An analyzer's built-in 9 inch picture tube needs a front cover that frames the picture and hides the tube's mounting.

Measure from the screen's centre on the steel tower face (x right, z up, forward positive).

- The tube's glass is 212 x 162 mm, corners R24, domed to R400 with its crest 30 mm forward. It must not be touched. Show at least 185 x 130 mm.
- Front plane of the neighbouring covers: 50 mm forward.
- Neighbours: a door ending at x -139, a band starting at z 106.2, the cabinet's side at x 138, whose front edge stands 1 mm off the face. The lower edge lines up with the door at z -105. Right under it, at x 116 to 128, a steel bracket reaches 44 mm forward; its top is at z -105 too.
- The face has 4.5 mm holes at x ±126, z ±55 for M4 screws from behind.
- Tube ears and screw heads stand up to 6 mm off the face near the glass's corners.
- Hand pushes of 30 N; wiped with disinfectant.
- 300 a year, for several years.

This is a tub with a funnel inside it, four deep bosses and finished edges on all sides. Bent sheet would need welded corners, so I mould it in ABS with 3 mm walls and 1° of draft toward the front.

The outside is 276.5 x 210.7 mm, which leaves 0.5 mm to door and band. To the bracket below, a plain wall would leave nothing, and moulding tolerance or paint could make the two collide, so the lower wall has a notch there, 0.5 mm deep and 14 wide, from its back edge forward. The notch rises by 0.3° toward the front, so that it releases from the mould, and runs out after some 40 mm. All round, the back edge ends 1.5 mm off the face, which leaves 0.5 mm to the front edge of the cabinet's side. At 1 mm it would sit right on that edge, and paint or tolerance there could hold the bosses off the face. The cover's front edges are rounded to 2.5 mm.

The funnel narrows from 232 x 180 at the front to 192 x 140 at 20 mm depth, and its floor is open by 190 x 138. The dome rises into that opening. At the middle of the long edges the glass is nearest, 24 mm forward, and the floor's back is at 27, so 3 mm remains. A push of 30 N on the lip there puts 21 N square to the 28 mm deep funnel wall, of which some 60 mm carries it, and bends the lip back by about 0.4 mm. The frame twists besides, and moulding and tube have tolerances of their own: 2.6 mm is left for these. A funnel 22 mm deep would start from 1 mm and leave them only 0.6, which is too little.

Four bosses run 47 mm from the front wall to the tower face and take M4 inserts, so no screw shows. They taper for release and are cored down to the wall, which limits sink marks in front. At the root their own wall is still 2.9 mm, almost the front's 3, so some marks will remain, and the front needs a grained finish to hide them. The hollow round them clears the tube's ears.

The model, in build123d:

```python
"""Screen bezel. x runs from the cabinet's left side, y backward from the tower face, z up from the bench: the screen's centre is at (904, 0, 392)."""

import math
from build123d import *

BACK = (0, 1, 0)
CUT = Mode.SUBTRACT


def seats(way, *points):
    """Places for screws, pins and holes whose heads look along way."""
    return [Location(Plane(point, z_dir=way)) for point in points]


def corners(a, b):
    return [(-a, -b), (a, -b), (a, b), (-a, b)]


WIDTH = 1042
WALL, DRAFT = 3, 1  # moulded covers
FRONT = -50
POD_BACK = -1.5  # 0.5 clear of the front edge of the cabinet's side
DOOR_Z = (287, 497.7)
POD = (765.5, WIDTH)
SCREEN, SCREEN_MOUTH, SCREEN_THROAT, SCREEN_DEPTH = (904, 392), (232, 180), (192, 140), 20  # leaves 3 between floor and glass
BEZEL_BOSSES = [(SCREEN[0] + x, SCREEN[1] + z) for x, z in corners(126, 55)]
BRACKET_X, NOTCH = WIDTH - 16, (14, 0.5)  # middle of the steel bracket under the lower wall; width and depth of the notch over it


def drill(places, d, depth, start=0):
    """Holes along the shanks of screws at these places, from start to depth under their heads."""
    with Locations(*[place * Pos(0, 0, -start) for place in places]):
        Cylinder(d / 2, depth - start, align=(Align.CENTER, Align.CENTER, Align.MAX), mode=CUT)


def across(axis, at):
    """The sketch plane square to an axis: its points are (y, z), (x, z) or (x, y)."""
    return {"x": Plane.YZ.offset(at), "y": Plane.XZ.offset(-at), "z": Plane.XY.offset(at)}[axis]


def outline(points, radius=0):
    """A polygon; a third number on a point is that corner's own radius."""
    flat = [p[:2] for p in points]
    turn = sum(a[0] * b[1] - a[1] * b[0] for a, b in zip(flat, flat[1:] + flat[:1]))
    with BuildSketch(mode=Mode.PRIVATE) as shape:
        Polygon(*(flat if turn > 0 else flat[::-1]), align=None)
        for point in points:
            if r := point[2] if len(point) > 2 else radius:
                fillet(shape.vertices().sort_by_distance((*point[:2], 0))[0], r)
    return shape.sketch


def rectangle(x0, x1, y0, y1):
    return [(x0, y0), (x1, y0), (x1, y1), (x0, y1)]


def prism(axis, points, start, end, radius=0, draft=0, mode=Mode.ADD):
    """An outline, extruded along an axis; with draft it narrows from start to end."""
    extrude(across(axis, start) * outline(points, radius), end - start if axis != "y" else start - end, taper=draft, mode=mode)


def window(axis, u, v, width, height, start, end, radius=2):
    prism(axis, rectangle(u - width / 2, u + width / 2, v - height / 2, v + height / 2), start, end, radius, mode=CUT)


def boss(root, way, length, d, hole, seat):
    """A drafted boss that stands on a wall, cored down to it; the hole is straight over the length of its seat."""
    slope, end = math.tan(math.radians(0.6)), seats(way, Vector(root) + Vector(way) * length)
    with Locations(*end):
        Cone(d / 2 + length * slope, d / 2, length, align=(Align.CENTER, Align.CENTER, Align.MAX))
        if seat < length:
            with Locations((0, 0, -seat)):
                Cone(hole / 2 - (length - seat) * slope, hole / 2, length - seat, align=(Align.CENTER, Align.CENTER, Align.MAX), mode=CUT)
    drill(end, hole, seat)


def front_body(points, back, front, inset, edge=2.5):
    """A drafted solid with its front edges and corners rounded; a smaller one, cut from it, leaves a tub that opens to the back."""
    with BuildPart() as body:
        prism("y", points, back, front + inset, draft=DRAFT)
        fillet(body.edges().filter_by(lambda e: e.center().Y < back - 1), 1 if inset else edge)
    return body.part


def cover_bosses(middles, front=FRONT, back=0):
    for x, z in middles:
        boss((x, front + WALL, z), BACK, back - front - WALL, 9, 5, 6.5)


def bezel_body(inset):
    slope = (SCREEN_MOUTH[0] - SCREEN_THROAT[0]) / 2 / SCREEN_DEPTH
    grow = inset * math.hypot(1, slope)
    with BuildPart() as body:
        add(front_body(rectangle(POD[0] + inset, POD[1] - inset, DOOR_Z[0] + inset, DOOR_Z[1] - inset), POD_BACK, FRONT, inset))
        for depth in (-1, SCREEN_DEPTH + inset):
            with BuildSketch(across("y", FRONT + depth)), Locations(SCREEN):
                RectangleRounded(*(size + 2 * (grow - slope * depth) for size in SCREEN_MOUTH), 5 + inset)
        loft(ruled=True, mode=CUT)
    return body.part


with BuildPart() as bezel:
    add(bezel_body(0))
    add(bezel_body(WALL), mode=CUT)
    window("y", *SCREEN, SCREEN_THROAT[0] - 2, SCREEN_THROAT[1] - 2, FRONT, 0, 5)
    cover_bosses(BEZEL_BOSSES)
    (width, depth), low = NOTCH, DOOR_Z[0]
    prism("x", [(0, low - 1), (0, low + depth), (FRONT, low + depth + 0.25), (FRONT, low - 1)], BRACKET_X - width / 2, BRACKET_X + width / 2, mode=CUT)  # rises toward the front, so that it releases

result = bezel.part
```
